The customer's finger bolts to this block, which rides on a ball carriage. Datum: middle of the gripping face's lower edge; x outward from that face, z up.

- Carriage top at z 0, 12 mm wide, 12.6 long, centred at x 9.7, with M2 threads 1.5 mm deep at y ±4. The block must sit square on it. A plug, 4.32 mm in diameter and 2.3 mm long, drops in over each carriage screw and stands on its head.
- Finger face at z 11.4: M3 threads 4 mm deep at x 3 and 15, y 0 and ±7.
- A 1.52 mm sheet bracket, 5 mm high, lies against y -6.6 from z 0 up, on M2 screws at x 3.1 and 15.8, z 2.5.
- A stop screw, M2, enters the gripping face at y 0, z 3.2, by 2 to 3 mm. A 3 mm set screw must lock it from behind.
- Cavity walls: x 22.25 at full opening, y ±10.5, corners R6.5.

Finger and bracket together bring 0.84 N m of pitch, and the finger 20 N. The gripping face takes the closing blow. 500 a year.

The finger hangs on threads only 4 mm deep, and the gripping face is struck at every empty stroke. That calls for stainless 303, milled and passivated.

The block is 21.4 x 19.9 mm, which leaves 0.85 mm to the end wall at full opening; R6 corners follow the cavity's. Underneath, two shoulders 0.9 mm deep stand 12.1 mm apart. One is pushed against the carriage to square the block, and both limit its twist after an overload.

Two M2 x 8 screws sit in 4.4 mm counterbores at z 6.7 and reach 1.3 mm into the carriage. The pitch moment pulls each with 840 / 6.3 / 2 = 67 N.

A rebate 5.3 mm high takes the bracket, so it stays inside the block's width. The stop screw's thread runs 6.4 mm in from the gripping face, enough for 3 mm of each screw. From the outer end a 2.2 mm hole lets the key reach the lock screw.

CAD program (OpenSCAD, mm):

```openscad
// Follower block. The stop screw and its lock screw meet in the tapped web; the key reaches the lock screw from the outer end.

$fn = 96;

eps = 0.01;
M2 = 2.0;
M2_DRILL = 1.6;
M3 = 3.0;
M3_DRILL = 2.5;
DRILL_POINT = 140;
EDGE = 0.2;
FACE_Z = 49.2;
PLATE_Z = 28.6;
PLATE_T = 3.2;
REGISTER_PLAY = 0.1;  // of the carriage between the block's shoulders
RAIL_Z = PLATE_Z + PLATE_T;
GUIDE_H = 6.0;
CARRIAGE_W = 12.0;
CARRIAGE_L = 12.6;
CARRIAGE_HOLES = 8.0;
BLOCK_Z = RAIL_Z + GUIDE_H;
BLOCK_L = 21.4;
BLOCK_W = 19.9;
BLOCK_H = FACE_Z - BLOCK_Z;
BLOCK_R = 6.0;
FINGER_EDGE = 3.0;
FINGER_ROWS = 12.0;
FINGER_PITCH = 7.0;
FINGER_THREAD = 4.0;
FINGER_DRILL = 4.8;
FINGER_HOLES = [for (row = [0, 1], k = [-1, 0, 1]) [FINGER_EDGE + row * FINGER_ROWS, k * FINGER_PITCH]];
CARRIAGE_X = 9.7;
CARRIAGE_SCREWS = [for (side = [-1, 1]) [CARRIAGE_X, side * CARRIAGE_HOLES / 2]];
CARRIAGE_SCREW_SEAT = 6.7;
CARRIAGE_SCREW_HOLE = 2.2;
PLUG_D = 4.4;
REBATE_Y = 6.6;
REBATE_H = 5.3;
SHOULDER_H = 0.9;
SHOULDER_Y = 7.5;  // one shoulder reaches out to SHOULDER_Y, the other to the rebate
CHANNEL_W = CARRIAGE_W + REGISTER_PLAY;
STOP_H = 3.2;
KEY_HOLE = 2.2;
STOP_WEB = 6.4;
STRIP_W = 5.0;
BRACKET_SCREW_X = [3.1, 15.8];
BRACKET_THREAD = 3.2;
BRACKET_DRILL = 3.8;

// The length of a drill's cone.
function point_length(d, angle = DRILL_POINT) = d / 2 / tan(angle / 2);

// A solid of revolution about z from [diameter, z] corners.
module turned(profile) {
    rotate_extrude()
        polygon([for (p = profile) [p[0] / 2, p[1]]]);
}

// The room of a tapped or reamed hole below z = 0: chamfered mouth, full size, pilot drill and its point.
module blind_hole(d, depth, pilot, pilot_depth, mouth = EDGE) {
    turned([[0, eps], [d + 2 * mouth, eps], [d + 2 * mouth, 0], [d, -mouth], [d, -depth], [pilot, -depth],
            [pilot, -pilot_depth], [0, -pilot_depth - point_length(pilot)]]);
}

// The room of a carriage screw below z = 0: chamfered mouth, plug bore, seat and through hole.
module carriage_screw_hole() {
    seat = CARRIAGE_SCREW_SEAT - BLOCK_H;
    turned([[0, eps], [PLUG_D + EDGE, eps], [PLUG_D + EDGE, 0], [PLUG_D, -EDGE / 2], [PLUG_D, seat],
            [CARRIAGE_SCREW_HOLE, seat], [CARRIAGE_SCREW_HOLE, -BLOCK_H - eps], [0, -BLOCK_H - eps]]);
}

module plan() {
    hull() {
        translate([0, -BLOCK_W / 2])
            square([BLOCK_L - BLOCK_R, BLOCK_W]);
        for (side = [-1, 1])
            translate([BLOCK_L - BLOCK_R, side * (BLOCK_W / 2 - BLOCK_R)])
                circle(BLOCK_R);
    }
}

// The shoulder on the +y side, chamfered towards the channel.
module shoulder() {
    translate([CARRIAGE_X - CARRIAGE_L / 2, 0, 0])
        rotate([90, 0, 90])
            linear_extrude(CARRIAGE_L)
                polygon([[CHANNEL_W / 2, eps], [CHANNEL_W / 2, EDGE - SHOULDER_H],
                         [CHANNEL_W / 2 + EDGE, -SHOULDER_H], [SHOULDER_Y, -SHOULDER_H], [SHOULDER_Y, eps]]);
}

// The block without its stop screw's hole. Origin: the middle of the gripping face's lower edge.
module finger_block() {
    difference() {
        union() {
            hull() {
                linear_extrude(BLOCK_H - EDGE)
                    plan();
                linear_extrude(BLOCK_H)
                    offset(delta = -EDGE)
                        plan();
            }
            // one shoulder squares the block on the LWL5 carriage, and both limit its twist
            shoulder();
            mirror([0, 1, 0])
                shoulder();
        }
        translate([-eps, -REBATE_Y - BLOCK_W, REBATE_H - BLOCK_H])
            cube([BLOCK_L + 2 * eps, BLOCK_W, BLOCK_H]);
        translate([0, 0, BLOCK_H]) {
            for (p = FINGER_HOLES)
                translate(p)
                    blind_hole(M3, FINGER_THREAD, M3_DRILL, FINGER_DRILL, EDGE / 2);  // M3 x 0.5, for the user's fingers
            for (p = CARRIAGE_SCREWS)  // the LWL5 carriage's two M2
                translate(p)
                    carriage_screw_hole();
        }
        for (x = BRACKET_SCREW_X)
            translate([x, -REBATE_Y, STRIP_W / 2])
                rotate([90, 0, 0])
                    blind_hole(M2, BRACKET_THREAD, M2_DRILL, BRACKET_DRILL, EDGE / 2);
    }
}

difference() {
    finger_block();
    translate([-eps, 0, STOP_H])
        rotate([0, 90, 0])
            cylinder(d = M2, h = BLOCK_L + 2 * eps);
    translate([STOP_WEB, 0, STOP_H])
        rotate([0, 90, 0])
            cylinder(d = KEY_HOLE, h = BLOCK_L - STOP_WEB + eps);
}
```
